Two taper roller bearings, type 30202, carry a gear shaft in a robot. A ring between their inner rings sets the preload.

- Shaft: 15 mm, turning with the ring.
- Gap between the inner rings: 10 mm nominal. The fitter must be able to adjust it in steps of 0.01 mm.
- The stationary part around it has a bore of at least 28 mm.
- Axial load through the ring: up to 15 kN, from the nut or screw that clamps the inner rings on the shaft.
- Runs in grease or oil.
- Each robot has two such places, so 6,000 are needed a year.

Preload depends on length alone, so the length is where the accuracy goes. The ring is turned from C45 bar, faced in soft jaws so that its ends are parallel, and then sorted by length in 0.01 mm steps. The bearings vary far more than that: each may be 0.2 mm wider overall than nominal, and its inner ring 0.12 mm narrower, so a pair can need a ring up to 0.64 mm over 10 mm. Turning to one size scatters by only a few hundredths, so the rings are turned to set lengths from 9.9 to 10.7 mm, which also leaves a little for the distance between the outer rings. The fitter picks the one that gives the right drag; no single exact size would suit every pair.

The bore is 15.2 mm. It slides over the shaft freely and leaves the end faces to do the locating. The outside is 19.5 mm, more than 4 mm clear of the stationary bore all round.

With 0.3 mm chamfers each end face still has 84 mm², so 15 kN presses it with 179 MPa. C45 takes that, and the ring needs no hardening.

The model, in build123d:

```python
"""Short inner spacer."""

import math
from collections import namedtuple
from build123d import *

Facing = namedtuple("Facing", "name corners top floor")
Pocket = namedtuple("Pocket", "name corners top floor")
Bore = namedtuple("Bore", "name at d top floor cored seat ramp", defaults=(0, False, False))  # a seat is H7 and has a lead-in; a ramp is a longer one, for an O-ring or a large seal
Groove = namedtuple("Groove", "name at d top floor")
Reamed = namedtuple("Reamed", "name at d top floor")
Tapped = namedtuple("Tapped", "name at d top floor")
Round = namedtuple("Round", "outside inside edge", defaults=((), 0.5))  # steps (diameter, length) from z = 0 up


def drill_depth(cut):
    """How deep the drill's full diameter goes: past a thread or a reamed length."""
    return abs(cut.top - cut.floor) + (3 * PITCH[cut.d] if isinstance(cut, Tapped) else 1 if isinstance(cut, Reamed) else 0)


PLAN = Plane.XY
DRAFT = 1.5
LEAD_IN = 0.5
RAMP, RAMP_ANGLE = 2.5, 30  # length of a seat's longer lead-in, and its angle to the axis
PITCH = {3: 0.5, 4: 0.7, 5: 0.8, 6: 1, 8: 1.25, 10: 1.5, 12: 1.75, 16: 2, 36: 1.5}
TAPER = (15, 35, 11.75)
CONE_WIDTH = 11
CUP_PROUD = TAPER[2] - CONE_WIDTH
LONG_SPACER, SHORT_SPACER = 23.5, 10  # between the cones of a pair
SPACERS = {f"{kind} {ring} spacer": Round([(outside, length - less)], [(bore, length - less)], 0.3) for kind, length in (("Long", LONG_SPACER), ("Short", SHORT_SPACER))
           for ring, outside, bore, less in (("inner", 19.5, TAPER[0] + 0.2, 0), ("outer", TAPER[1] - 0.1, 29, 2 * CUP_PROUD))}


def corner_arcs(corners):
    """Start, middle and end of the arc at each corner; one point three times at a sharp one."""
    arcs = []
    for before, (u, v, r), after in zip(corners[-1:] + corners[:-1], corners, corners[1:] + corners[:1]):
        tip = Vector(u, v)
        a, b = (Vector(*before[:2]) - tip).normalized(), (Vector(*after[:2]) - tip).normalized()
        half = math.radians(a.get_angle(b)) / 2
        arcs.append((tip + a * (r / math.tan(half)), tip + (a + b).normalized() * (r / math.sin(half) - r), tip + b * (r / math.tan(half))) if r else (tip, tip, tip))
    return arcs


def shape(corners, plane=PLAN, level=0.0):
    """The sketch of an outline at a level of a plane."""
    arcs = corner_arcs(corners)
    with BuildSketch(plane.offset(level)) as sketch:
        with BuildLine():
            for (start, middle, end), following in zip(arcs, arcs[1:] + arcs[:1]):
                if start != end:
                    ThreePointArc(start, middle, end)
                if end != following[0]:
                    Line(end, following[0])
        make_face()
    return sketch.sketch


def slab(corners, start, end, plane=PLAN, mode=Mode.ADD):
    extrude(shape(corners, plane, start), end - start, dir=plane.z_dir, mode=mode)


def taper(start, end, draft=DRAFT):
    return abs(end - start) * math.tan(math.radians(draft))


def spun(points):
    """A solid turned about z from (radius, z) points."""
    with BuildPart() as body:
        with BuildSketch(Plane.XZ):
            with BuildLine():
                Polyline(*points, close=True)
            make_face()
        revolve(axis=Axis.Z)
    return body.part


def contour(steps, edge, way):
    """(radius, z) along the outside (way 1) or the bore (way -1) of a turned piece, with each outer corner chamfered."""
    points, z = [], 0
    for k, (d, length) in enumerate(steps):
        for neighbour, level, inward in ((k - 1, z, 1), (k + 1, z + length, -1)):
            drop = way * (d - steps[neighbour][0]) / 2 if 0 <= neighbour < len(steps) else 2 * edge
            c = min(edge, drop / 2)
            points += [(d / 2 - way * c, level), (d / 2, level + inward * c)][::inward] if c > 0 else [(d / 2, level)]
        z += length
    return points


def turned(size, start=0.0):
    outside = contour(size.outside, size.edge, 1)
    inside = contour(size.inside, size.edge, -1) if size.inside else [(0, 0), (0, outside[-1][1])]
    return spun([(r, start + z) for r, z in outside + inside[::-1]])


def tap_drill(d):
    return round(d - PITCH[d] + 0.01, 1)


def lead_in(cut):
    """The length of a seat's lead-in, and its angle to the axis."""
    return (RAMP, RAMP_ANGLE) if getattr(cut, "ramp", False) else (LEAD_IN, 45)


def hole_form(cut):
    """What a round cut takes away, from its mouth at z = 0 downward."""
    r, depth = cut.d / 2, abs(cut.top - cut.floor)
    if isinstance(cut, (Bore, Groove)):
        length, angle = lead_in(cut)
        mouth = [(r + taper(0, length, angle), 0), (r, -length)] if isinstance(cut, Bore) and cut.seat else [(r, 0)]
        return spun([(0, 0), *mouth, (r, -depth), (0, -depth)])
    core = tap_drill(cut.d) / 2 if isinstance(cut, Tapped) else r - 0.1 if isinstance(cut, Reamed) else r
    pilot = [(core, -depth), (core, -drill_depth(cut))] if core < r else []
    return spun([(0, 0), (r, 0), (r, -depth), *pilot, (0, -drill_depth(cut) - core / math.tan(math.radians(getattr(cut, "point", 140) / 2)))])


def machine(sides):
    """Cuts the faces, pockets, bores and holes of each side from the piece being built."""
    for side in sides:
        for cut in side.cuts:
            if isinstance(cut, (Facing, Pocket)):
                slab(cut.corners, cut.floor, cut.top, side.plane, Mode.SUBTRACT)
            else:
                form = hole_form(cut)
                with Locations(*[side.plane.location * Pos(*at, cut.top) * Rot(90 - 90 * side.way, 0, 0) for at in cut.at]):
                    add(form, mode=Mode.SUBTRACT)


size = SPACERS["Short inner spacer"]
sides = ()

with BuildPart() as piece:
    add(turned(size))
    machine(sides)

result = piece.part
```
